In a robot with two stacked cargo cabins, this part is the floor structure between them.

Datum: its top face, robot's middle; y rearward, mm.
- Four posts, 30 wide: inner faces at x = ±204, y = -100 and 125; screws 24.5 below the top.
- Front trim band: screws at x = -100, 0, 100, y = -240, 13.5 below.
- Rear frame: face at y = 186; screws at x = ±80, 22 below.
- Four release cables end at that face: x = ±104 and ±128, 21.5 below, 6 mm sleeves.
- Door drives hang from (±180, -120) and (±70, -202) on M4 screws.
- Upper cabin: M4 screws at (±35, 177).
- Load: 10 kg of goods and about 5 kg of fittings.
- Spilt drinks must not reach the drives below.
- 2,000 a year.

Every neighbour except the hung drives and the cabin is screwed to an upright face, so this is one sheet with its edges bent down. At 2,000 a year, laser and press brake need no tooling.

I use 4 mm 5052. Taken as a strip 225 mm wide across the 408 mm between the posts, 150 N in the middle sags it by about 2.5 mm. A 2 mm sheet would sag eight times as much.

Four 30 mm tabs lie against the posts with 0.1 mm of play, each with two clinched M5 nuts 15 mm apart. A lip 228 mm wide at the front holds the band and stiffens that edge. Its three holes end 2.25 mm from the bend, where 4 mm sheet wants about 8 mm. Lasered in the flat they would be pulled oval, so the flat pattern leaves them out and they are drilled after bending, at 4.5 mm. That costs a simple drill jig and 6,000 holes a year. Two lips at the rear take the frame's screws and the cable sleeves, with reliefs beside them so that they bend cleanly.

There are no openings over the drives, only screw holes.

The part in CadQuery (millimetres):

```python
"""Middle deck. z = 0 is the ground under the robot; the deck's top face, the brief's datum, lies at z = 581.5."""

import cadquery as cq

WALL = 3
CLEAR = {3: 3.4, 3.5: 4, 4: 4.5, 5: 5.5, 6: 6.6, 8: 9}  # ISO 273 medium
CLINCH_HOLE = {3: 4.2, 4: 5.4, 5: 6.4}
FLOORS = (240, 588)
RUNNER = (20, 3.5)
RUNNER_X = (-140, -35, 35, 140)
RUNNER_SCREW_Y = 177
DECK_TOPS = [floor - WALL - RUNNER[1] for floor in FLOORS]
MIDDLE_T = 4
MIDDLE_UNDER = DECK_TOPS[1] - MIDDLE_T
POST = (12, 30)
POST_X = 210
POST_Y = (-100, 125)
TAB_PLAY = 0.1
POST_IN = POST_X - POST[0] / 2
POST_FRONT = POST_Y[0] - POST[1] / 2
MIDDLE_SCREW_Z = 557
MIDDLE_SCREW_PITCH = 15
HANGERS = [(x * 180, -120) for x in (-1, 1)] + [(x * 70, -202) for x in (-1, 1)]  # for the screws that the door drives hang from
BAND_LIP_Y, LIP_LOW, BAND_SCREWS, FRAME_SCREW = -240, 552, [(x, 568) for x in (-100, 0, 100)], (80, 559.5)
FRAME_Y = 186
RELEASE_X = (104, 128)
RELEASE_Z = 560
REAR_LIP_X = (60, 142)
SIDES = (-1, 1)


def drill(plane, origin, points, d):
    """Pins for holes through the sheet, along the plane's normal."""
    return cq.Workplane(plane, origin=origin).pushPoints(points).circle(d / 2).extrude(MIDDLE_T)


def bend_radius(t):
    return t if t < 3 else t + 1


def both_sides(x, *rest):
    return [(side * x, *rest) for side in SIDES]


def flange(plane, origin, out, way, low, width):
    """A strip bent down from the deck, its outer face at out; way is the sign of the outward direction."""
    t, r = MIDDLE_T, bend_radius(MIDDLE_T) + MIDDLE_T
    start, bend, inner = out - way * (10 + t / 2), out - way * r, out - way * t
    return (
        cq.Workplane(plane, origin=origin)
        .moveTo(start, top)
        .lineTo(bend, top)
        .threePointArc((bend + way * r * 0.5**0.5, top - r + r * 0.5**0.5), (out, top - r))
        .lineTo(out, low)
        .lineTo(inner, low)
        .lineTo(inner, top - r)
        .threePointArc((bend + way * (r - t) * 0.5**0.5, top - r + (r - t) * 0.5**0.5), (bend, top - t))
        .lineTo(start, top - t)
        .close()
        .extrude(width / 2, both=True)
    )


TAB_OUT = POST_IN - TAB_PLAY
RUNNER_FEET = both_sides(RUNNER_X[2], RUNNER_SCREW_Y)
RELEASES = [p for x in RELEASE_X for p in both_sides(x, RELEASE_Z)]
MIDDLE_EDGE = POST_IN - MIDDLE_T - bend_radius(MIDDLE_T) - 1

top = DECK_TOPS[1]
outline = [(120, BAND_LIP_Y + 10), (120, -252), (166, -228), (199, -188), (212, -150), (212, POST_FRONT - 6), (MIDDLE_EDGE, POST_FRONT - 6), (MIDDLE_EDGE, FRAME_Y - 1)]
deck = (
    cq.Workplane("XY", origin=(0, 0, MIDDLE_UNDER))
    .polyline(outline + [(-x, y) for x, y in outline[::-1]])
    .close()
    .extrude(MIDDLE_T)
    .edges("|Z")
    .fillet(4)
)

# reliefs beside the rear lips
rear_lip_middle, rear_lip_width = sum(REAR_LIP_X) / 2, REAR_LIP_X[1] - REAR_LIP_X[0]
reliefs = (
    cq.Workplane("XY", origin=(0, 0, MIDDLE_UNDER))
    .pushPoints(both_sides(rear_lip_middle, FRAME_Y))
    .rect(rear_lip_width + 2 * MIDDLE_T, 22)
    .extrude(MIDDLE_T)
    .edges("|Z")
    .fillet(1)
)
deck = deck.cut(reliefs)

deck = deck.union(flange("YZ", (0, 0, 0), BAND_LIP_Y, -1, LIP_LOW, BAND_SCREWS[-1][0] - BAND_SCREWS[0][0] + 28))
for side in SIDES:
    deck = deck.union(flange("YZ", (side * rear_lip_middle, 0, 0), FRAME_Y, 1, LIP_LOW, rear_lip_width))
    # the tabs that are screwed to the posts
    for y in POST_Y:
        deck = deck.union(flange("XZ", (0, y, 0), side * TAB_OUT, side, MIDDLE_SCREW_Z - 9, POST[1]))

tab_holes = [(y + k * MIDDLE_SCREW_PITCH / 2, MIDDLE_SCREW_Z) for y in POST_Y for k in SIDES]
for x in (-TAB_OUT, TAB_OUT - MIDDLE_T):
    deck = deck.cut(drill("YZ", (x, 0, 0), tab_holes, CLINCH_HOLE[5]))
deck = (
    deck.cut(drill("XY", (0, 0, MIDDLE_UNDER), HANGERS, CLEAR[4]))
    .cut(drill("XY", (0, 0, MIDDLE_UNDER), RUNNER_FEET, CLINCH_HOLE[4]))
    .cut(drill("XZ", (0, BAND_LIP_Y + MIDDLE_T, 0), BAND_SCREWS, CLEAR[4]))  # drilled after bending, not lasered: the bend is too near
    .cut(drill("XZ", (0, FRAME_Y, 0), both_sides(*FRAME_SCREW), CLINCH_HOLE[4]))
    .cut(drill("XZ", (0, FRAME_Y, 0), RELEASES, 6))
)

result = deck
```
